A ball stud has to be joined to the lug of a titanium platform frame, and this part goes between. Measure from the stud's flange face, z = 0, along the axis.

The flange is 5.2 across, and an M2.5 stem rises 4 mm from it. The lug's face is at z = 8.7. It has a 90 degree countersink, 5.4 wide, and an M2.5 screw comes through it down to z = 5.7. The strut drives the part up into the lug, where it must centre itself and stay put until the screw is in. A spanner has to hold it close under the lug meanwhile.

It also carries a dust boot of PTFE, whose cuff has a 13 mm bore, is 0.8 thick and lies with its upper face at z = 1.3. Load: 309 N, push or pull. Yearly number: 18.

One M2.5 thread right through takes the stud from below and the lug's screw from above. Their ends stay 1.7 mm apart, so neither stops the other.

At the top a 90 degree cone, 5.3 wide and 1.1 high, finds the countersink and centres the part. It is 0.1 smaller than its seat, so the 7 mm shoulder round it bears the push. Flats 6 mm across sit directly below for the spanner. The section there is about 31 mm², which 309 N loads with 10 MPa.

At the foot, a barb of 13.3 holds the boot: the cuff stretches by 2.3% to pass it and settles in a 13 mm groove, under a 15 mm disc.

It is turned from both ends, in titanium like the frame, so that the joint does not work loose through unequal expansion. The thread is tapped through and the flats are milled last.

The model, in CadQuery:

```python
"""Top collar."""

import cadquery as cq

COLLAR_D = 15
COLLAR_STEP, COLLAR_T, COLLAR_NECK_D, COLLAR_NECK_L = 1.3, 2.9, 7, 4.5
CONE_D, CONE_H, CONE_PLAY, COLLAR_FLATS, COLLAR_FLAT_L = 5.4, 1.1, 0.1, 6, 3.5  # a 90 degree cone leads the collar into its lug and keeps it there; the shoulder round it bears
BARB_D, CUFF_D, CUFF_T = 13.3, 13, 0.8  # the cuff of the boot stretches by 2.3% to snap over a barb on the collar
COLLAR_L = COLLAR_STEP + COLLAR_T + COLLAR_NECK_L
COLLAR_CHAMFER = 0.8


def half_section(*corners):
    """The sketch of a turned piece, from corners (diameter, z)."""
    return cq.Workplane("XZ").polyline([(d / 2, z) for d, z in corners]).close()


def flats(across, z0, z1):
    """Two spanner flats."""
    return (
        cq.Workplane("XY", origin=(0, 0, z0))
        .pushPoints([(0.75 * across, 0), (-0.75 * across, 0)])
        .rect(across / 2, across)
        .extrude(z1 - z0)
    )


barb, disc, cone, top = COLLAR_STEP - CUFF_T, COLLAR_STEP + COLLAR_T, CONE_D - CONE_PLAY, COLLAR_L + CONE_H
collar = (
    half_section(
        (2.5, 0), (CUFF_D - 0.2, 0), (BARB_D, barb - 0.1), (BARB_D, barb), (CUFF_D, barb), (CUFF_D, COLLAR_STEP),
        (COLLAR_D, COLLAR_STEP), (COLLAR_D, disc - COLLAR_CHAMFER), (COLLAR_D - 2 * COLLAR_CHAMFER, disc),
        (COLLAR_NECK_D, disc), (COLLAR_NECK_D, COLLAR_L), (cone, COLLAR_L), (cone - 2 * CONE_H, top), (2.5, top),
    )
    .revolve(360, (0, 0, 0), (0, 1, 0))
    .cut(flats(COLLAR_FLATS, COLLAR_L - COLLAR_FLAT_L, COLLAR_L))
)

result = collar
```
